This is the hinged foot of a small antenna mast on a drone's side. The datum is the hinge, a horizontal M2.5 bolt that runs fore and aft between two jaws 8 mm apart, with a 0.5 mm washer on one side. On the other, a spring under the bolt's head presses a 6 mm nylon bush through the jaw against the foot. Upright, the mast leans 10.5 degrees outward and 12 degrees back; it folds 90 degrees outward. The bracket stops it with two faces, each 5 mm from the hinge: one inboard and one below. The 2 mm pin of a spring plunger, parallel to the hinge and 5.6 mm above it, locks the mast upright. The mast is an 8 mm tube with a 1 mm wall, which begins 17 mm from the hinge. Its cables leave toward the body 14.5 mm up, through a 5 mm bush. The mast weighs about 50 g, with its head 110 mm up. Build 150 a year for outdoor use.

The mast leans back while its hinge stays level, so the tongue can't be square to the rod. I turn the foot round the mast's axis and mill the tongue 11.8 degrees oblique to it. 6061-T6 machines well, and anodising protects it.

The tongue is 7 mm thick, which leaves 0.5 mm on each side in the 8 mm gap: the washer fills one, and the sprung bush crosses the other and takes up the play. Its other flats are 10 mm apart, so one meets the inboard face when upright, and the other meets the lower face when folded. The end stays within 5 mm of the hinge and can turn past both.

A 2.7 mm hole takes the bolt. The lock's hole is 2.03 mm, a close fit, because the pin works at only 5.6 mm: 0.5 N at 110 mm loads it with about 10 N for each g.

Above, a 12 mm sleeve with an 8.2 mm bore holds 11 mm of the tube in adhesive. A 6 mm way leads the cables down to a 5.1 mm side hole for the bush.

The part in FreeCAD (millimetres):

```python
"""Right mast foot. Its origin is on the hinge, x points outward and z runs up the leaning mast.

MAST_PIVOT and the hull's sizes are measured from the drone's upright axis, at the level of its arms.
"""

import math
import FreeCAD as App
import Part
from FreeCAD import Vector

BELLY_R = 89.5
HULL_ARCS = [(129, 25), (28, 65), (55.5, 50)]  # radius and angle, from the flat of the belly up
MAST_PIVOT = (166.5, 0, 11)
MAST_OUT = 10.5
MAST_BACK = 12
ROD_D = 8
ROD_SPAN = (17, 106)
SLEEVE_D = 12
SLEEVE_SPAN = (9.6, 28)
TONGUE_W = 7
TONGUE_R = 5
INDEX_R = 5.6
INDEX_HOLE = 2.03
FOOT_OUT = [(4.8, -4.2), (8.4, -2.4), (9.7, 0), (SLEEVE_D, 2.5), (SLEEVE_D, SLEEVE_SPAN[1] - 0.4), (SLEEVE_D - 0.8, SLEEVE_SPAN[1])]
FOOT_BORE = ROD_D + 0.2
FOOT_WAY_D = 6
FOOT_WAY_TO = 12.5
MAST_LEAD_D = 5.1
MAST_LEAD_FROM = 14.5
MAST_LEAD_HOLE = (0, 22)
AFT = Vector(0, 1, 0)


def polar(r, angle):
    return r * math.cos(math.radians(angle)), r * math.sin(math.radians(angle))


def profile(outside):
    """The half section of a round piece, from diameters and lengths."""
    points = [Vector(d / 2, 0, z) for d, z in outside]
    points += [Vector(0, 0, outside[-1][1]), Vector(0, 0, outside[0][1])]
    return Part.Face(Part.makePolygon(points + points[:1]))


# the first two arcs turn the hull's side upright, where it is widest
HULL_R = BELLY_R + polar(HULL_ARCS[0][0] - HULL_ARCS[1][0], HULL_ARCS[0][1])[1] + HULL_ARCS[1][0]
FLANK_R = HULL_ARCS[2][0]


def on_flank(y, z):
    """The point on the hull's right side at y and z."""
    rise = math.degrees(math.asin(z / FLANK_R))
    r = HULL_R - FLANK_R + polar(FLANK_R, rise)[0]
    round_by = math.degrees(math.asin(y / r))
    return Vector(*polar(r, round_by), z)


MAST_WAY = Vector(math.tan(math.radians(MAST_OUT)), math.tan(math.radians(MAST_BACK)), 1)
MAST_WAY.normalize()
MAST_LEAD_START = Vector(*MAST_PIVOT) + MAST_WAY * MAST_LEAD_FROM
MAST_LEAD_WAY = on_flank(*MAST_LEAD_HOLE) - MAST_LEAD_START
MAST_LEAD_WAY.normalize()
MAST_LEAN = math.degrees(math.asin(MAST_WAY.y))  # out of the plane that it folds in

# the lead's way, seen from the foot
FOOT_X = Vector(math.cos(math.radians(MAST_OUT)), 0, -math.sin(math.radians(MAST_OUT)))
FOOT_Y = MAST_WAY.cross(FOOT_X)
FOOT_LEAD_WAY = Vector(MAST_LEAD_WAY.dot(FOOT_X), MAST_LEAD_WAY.dot(FOOT_Y), MAST_LEAD_WAY.dot(MAST_WAY))


def make_right_mast_foot():
    foot = profile(FOOT_OUT).revolve(Vector(0, 0, 0), Vector(0, 0, 1), 360)

    # the tongue and its holes lean with the hinge
    low = SLEEVE_SPAN[0] - SLEEVE_SPAN[1]
    around = Part.makeCylinder(SLEEVE_D, SLEEVE_SPAN[1], Vector(0, 0, low))
    tongue = Part.makeBox(2 * TONGUE_R, TONGUE_W, SLEEVE_SPAN[1], Vector(-TONGUE_R, -TONGUE_W / 2, low))
    pivot_hole = Part.makeCylinder(2.7 / 2, TONGUE_W + 1, Vector(0, TONGUE_W / 2, 0), -AFT)
    index_hole = Part.makeCylinder(INDEX_HOLE / 2, TONGUE_W + 1, Vector(0, TONGUE_W / 2, INDEX_R), -AFT)
    for tool in (around.cut(tongue), pivot_hole, index_hole):
        foot = foot.cut(tool.rotated(Vector(0, 0, 0), Vector(1, 0, 0), MAST_LEAN))

    rod_bore = Part.makeCylinder(FOOT_BORE / 2, SLEEVE_SPAN[1] - ROD_SPAN[0], Vector(0, 0, ROD_SPAN[0]))
    way = Part.makeCylinder(FOOT_WAY_D / 2, SLEEVE_SPAN[1] - FOOT_WAY_TO, Vector(0, 0, FOOT_WAY_TO))
    lead_hole = Part.makeCylinder(MAST_LEAD_D / 2, 8, Vector(0, 0, MAST_LEAD_FROM), FOOT_LEAD_WAY)
    for tool in (rod_bore, way, lead_hole):
        foot = foot.cut(tool)
    return foot


result = make_right_mast_foot()
Part.show(result)
```
